- The fingertip of a soft pneumatic finger: it presses on fragile goods and shuts the air chamber.
- Datum: the seam plane where the finger's rubber tube ends, and the belly plane.
- At the seam the tube is 10 mm deep in the middle and 14 mm wide at most.
- The chamber's mouth is about 10 mm wide and 5 mm high, its flat 3 mm above the belly, with 1 mm corners. It stays parallel for 3 mm inward.
- A belly strip, 0.5 mm thick and 10.5 mm wide, runs on 5.5 mm past the seam.
- A 1 mm sensing fibre arrives along the back in two legs, 5 mm apart, and must turn round here without a kink. Each leg pulls about 0.9 N toward the root.
- Thread is wound round the finger in two passes. One starts with two close turns on the first millimetre past the seam, over the fibre's legs. A brushed silicone film, 0.2 mm thick and 0.4 mm on the belly, then covers tip, thread and fibre.
- Loads: 3.5 N of air thrust at 0.8 bar, and 1 N from the goods.
- Yearly need: 50.

Because the tip meets the goods first, it is silicone of 10 Shore A, cast in a two-part mould that opens at the seam's shoulder.

It is 5.5 mm long, to end with the belly strip, and slopes from 10 mm deep at the seam to 5 mm at the end. A 0.5 mm bed in the belly takes the strip.

A 3 mm pilot fills the chamber's mouth with a 0.2 mm gap for the bond, and its last millimetre narrows as a lead-in. The air's 3.5 N acts on about 50 mm² round the pilot, 0.07 MPa, and the shoulder adds more bond.

The fibre turns in a half circle of 2.5 mm radius, which joins the two legs directly. Its groove is 1.04 mm across and sunk past its middle, so it holds the fibre while thread and film go on. Alone it couldn't take the pull: the two legs' 1.8 N on about 4 mm² of groove wall is 0.45 MPa, and rubber this soft stretches to double its length at about 0.2 MPa. The thread over the legs and the film over the turn keep the fibre from climbing out, so neither may be left off. The groove stops 2 mm short of the end face.

The part in FreeCAD (millimetres):

```python
"""Tip cap. The fingertip, of 10 Shore A. Its pilot is the section of the chamber's mouth less the glue gap, and narrows to a lead-in.

The origin is in the middle of the belly's edge at the finger's root: X runs to the tip, Y from belly to back, Z across.
The seam plane is at X = 86.5, the belly plane at Y = 0; s is the distance from the root along X.
"""

import math
import FreeCAD as App
import Part
from FreeCAD import Vector

LENGTH = 92
ROOT_CAP, TIP_CAP = 4, 5.5  # the solid ends are cast apart and bonded in
TIP_SEAM = LENGTH - TIP_CAP
ROOT_END = (16.5, 2.3, 15.5, 18.6, 13.5)
ROWS = {ROOT_CAP: (16.5, 2.5, 15.5, 19, 13.5),
        32: (14, 2.4, 15.2, 18, 13.2),
        59: (13.2, 2.2, 14.4, 16.2, 12.7),
        TIP_SEAM: (8, 2, 12.5, 14, 12)}
TIP_END = (4.5, 0.5, 12.5, 13.2, 12)
LOFT_STEP = 8
WALL, CHAMBER_CORNER = 2, 1  # back and sides, in silicone of 10 Shore A
BELLY = 3  # with the fabric; it hardly stretches, so it can be stout where the grip bears
FABRIC, FABRIC_MARGIN = 0.5, 0.8  # thickness, and the rubber that covers each cut edge
TIP_PLUG = 3
GLUE_GAP, LEAD_IN = 0.2, 0.5
SOLID_TIP = TIP_SEAM - TIP_PLUG
PITCH = 3
TURNS = 27
CROSSINGS = [TIP_SEAM - k * PITCH for k in range(TURNS, -1, -1)]  # where the thread's two passes meet; here they only space the points of the fibre's path
FIBRE, LEG_GAP, FIBRE_SUNK = 1, 5, 0.3
SEAT = FIBRE + 0.04  # its groove in the back
U_AT = 87  # centre of its turn on the tip
LEG_POINTS = [0, 1, ROOT_CAP, *CROSSINGS[1:-1:2], TIP_SEAM - 1, U_AT]


def steps(start, end):
    count = max(round((end - start) / LOFT_STEP), 3)
    return [start + (end - start) * k / count for k in range(count + 1)]


def sizes(s):
    """The skin's sizes at s: a smooth curve through the rows, which rounds off to the two ends."""
    near = min(max(s, ROOT_CAP), TIP_SEAM)
    weights = [math.prod((near - other) / (at - other) for other in ROWS if other != at) for at in ROWS]
    row = [sum(w * size for w, size in zip(weights, column)) for column in zip(*ROWS.values())]
    end, cap = (ROOT_END, ROOT_CAP) if s < near else (TIP_END, TIP_CAP)
    return [a + (b - a) * ((s - near) / cap) ** 2 for a, b in zip(row, end)]


def mirrored(points):
    """The points on the other side of the middle, in reverse order."""
    return [Vector(p.x, p.y, -p.z) for p in reversed(points)]


def outline(s):
    """Seven points round the section: belly edge, side, back edge, crown, and the first three mirrored."""
    depth, crown, back, sides, belly = sizes(s)
    upper = [Vector(s, 0, belly / 2), Vector(s, depth / 2, sides / 2), Vector(s, depth, back / 2)]
    return [*upper, Vector(s, depth + crown, 0), *mirrored(upper)]


def three_point_arcs(points):
    """Arcs end to end; every second point is the middle of an arc."""
    return [Part.Arc(*points[k:k + 3]).toShape() for k in range(0, len(points) - 2, 2)]


def toward(centre, point, distance):
    return centre + (point - centre).normalize() * distance


def chamber(s, gap=0):
    """The section of the air chamber, or of a pilot that stands in it with that gap."""
    points = outline(s)
    side, back = Part.Circle(*points[0:3]), Part.Circle(*points[2:5])
    side_radius, back_radius = side.Radius - WALL - gap, back.Radius - WALL - gap
    corner = CHAMBER_CORNER - gap

    # centres of the corner roundings, at the belly and at the back
    a, b = side_radius - corner, back_radius - corner
    x = BELLY + CHAMBER_CORNER
    low = Vector(s, x, side.Center.z + math.sqrt(a ** 2 - (x - side.Center.y) ** 2))
    between = back.Center - side.Center
    distance = between.Length
    between.normalize()
    along = (a ** 2 - b ** 2 + distance ** 2) / (2 * distance)
    high = side.Center + between * along + between.cross(Vector(1, 0, 0)) * math.sqrt(a ** 2 - along ** 2)

    # where the roundings meet the belly, the side and the back
    p0 = low - Vector(0, corner, 0)
    p1 = toward(side.Center, low, side_radius)
    p2 = toward(side.Center, high, side_radius)
    p3 = toward(back.Center, high, back_radius)
    upper = [p0, toward(low, (p0 + p1) * 0.5, corner),
             p1, toward(side.Center, (p1 + p2) * 0.5, side_radius),
             p2, toward(high, (p2 + p3) * 0.5, corner),
             p3]
    crown = points[3] - Vector(0, WALL + gap, 0)
    run = [*upper, crown, *mirrored(upper)]
    return Part.Wire(three_point_arcs(run) + [Part.LineSegment(run[-1], run[0]).toShape()])


def on_back(s, y):
    """The fibre's centre in the section at s, y from the middle of the back."""
    depth, crown, back, *_ = sizes(s)
    radius = (back ** 2 / 4 + crown ** 2) / (2 * crown)
    return Vector(s, depth + crown - radius + ((radius - FIBRE_SUNK) ** 2 - y ** 2) ** 0.5, y)


def fabric_width(s):
    root, tip = ROOT_END[-1], TIP_END[-1]
    return root + (tip - root) * s / LENGTH - 2 * FABRIC_MARGIN


def skin(s):
    """The section with the fabric's bed in its belly."""
    points = outline(s)
    half = fabric_width(s) / 2
    belly = Part.makePolygon([points[-1], Vector(s, 0, -half), Vector(s, FABRIC, -half),
                              Vector(s, FABRIC, half), Vector(s, 0, half), points[0]])
    return Part.Wire(three_point_arcs(points) + belly.Edges)


def arc_middle(start, leaving, end):
    """The middle of the arc that leaves start with that heading and runs to end."""
    chord = end - start
    length = chord.Length
    chord.normalize()
    heading = (leaving + chord).normalize()
    return start + heading * (length / 2 / heading.dot(chord))


def blend(start, leaving, end, arriving):
    """Two tangent arcs from one point and heading to the next, as the points that follow start."""
    chord = end - start
    along = chord.dot(leaving + arriving)
    reach = chord.Length ** 2 / (along + (along ** 2 + 2 * (1 - leaving.dot(arriving)) * chord.Length ** 2) ** 0.5)
    joint = (start + end + (leaving - arriving) * reach) * 0.5
    passing = (chord - (leaving + arriving) * reach).normalize()
    return [arc_middle(start, leaving, joint), joint, arc_middle(joint, passing, end), end]


def arcs(points):
    """A smooth run of arcs through the points of a symmetrical route."""
    chords = [b - a for a, b in zip(points, points[1:])]
    between = [a * (1 / a.Length ** 2) + b * (1 / b.Length ** 2) for a, b in zip(chords, chords[1:])]
    headings = [Vector(heading).normalize() for heading in (chords[0], *between, chords[-1])]
    run = [points[0]]
    for k in range(len(chords)):
        run += blend(points[k], headings[k], points[k + 1], headings[k + 1])
    middle = len(run) // 2
    del run[middle + 1], run[middle - 1]  # one arc spans the middle of the turn
    return three_point_arcs(run)


def strand(edges, d):
    """A round thread, fibre or hose along its path."""
    first = edges[0]
    circle = Part.Circle(first.valueAt(first.FirstParameter), first.tangentAt(first.FirstParameter), d / 2)
    circle.XAxis = Vector(0, 1, 0)  # the seam lies in the open side of the groove
    return Part.Wire(edges).makePipeShell([Part.Wire([circle.toShape()])], True, False)


def on_skin(leg):
    """The fibre's way on the back: out along the upper leg, round the U, and back along the lower leg."""
    turn = [(U_AT + LEG_GAP / 2 * math.sin(k * math.pi / 4), LEG_GAP / 2 * math.cos(k * math.pi / 4)) for k in (1, 2, 3)]
    route = [*[(s, LEG_GAP / 2) for s in leg], *turn, *[(s, -LEG_GAP / 2) for s in reversed(leg)]]
    return [on_back(s, y) for s, y in route]


cap = Part.makeLoft([skin(s) for s in steps(TIP_SEAM, LENGTH)], True, False, False, 8)

pilot_sections = []
for s, gap in ((TIP_SEAM, GLUE_GAP), (SOLID_TIP + 2 * LEAD_IN, GLUE_GAP), (SOLID_TIP, GLUE_GAP + LEAD_IN)):
    pilot_sections.append(chamber(TIP_SEAM, gap).translated(Vector(s - TIP_SEAM, 0, 0)))
cap = cap.fuse(Part.makeLoft(pilot_sections, True, True))

cap = cap.cut(strand(arcs(on_skin(LEG_POINTS[-3:])), SEAT))

result = cap
Part.show(result)
```
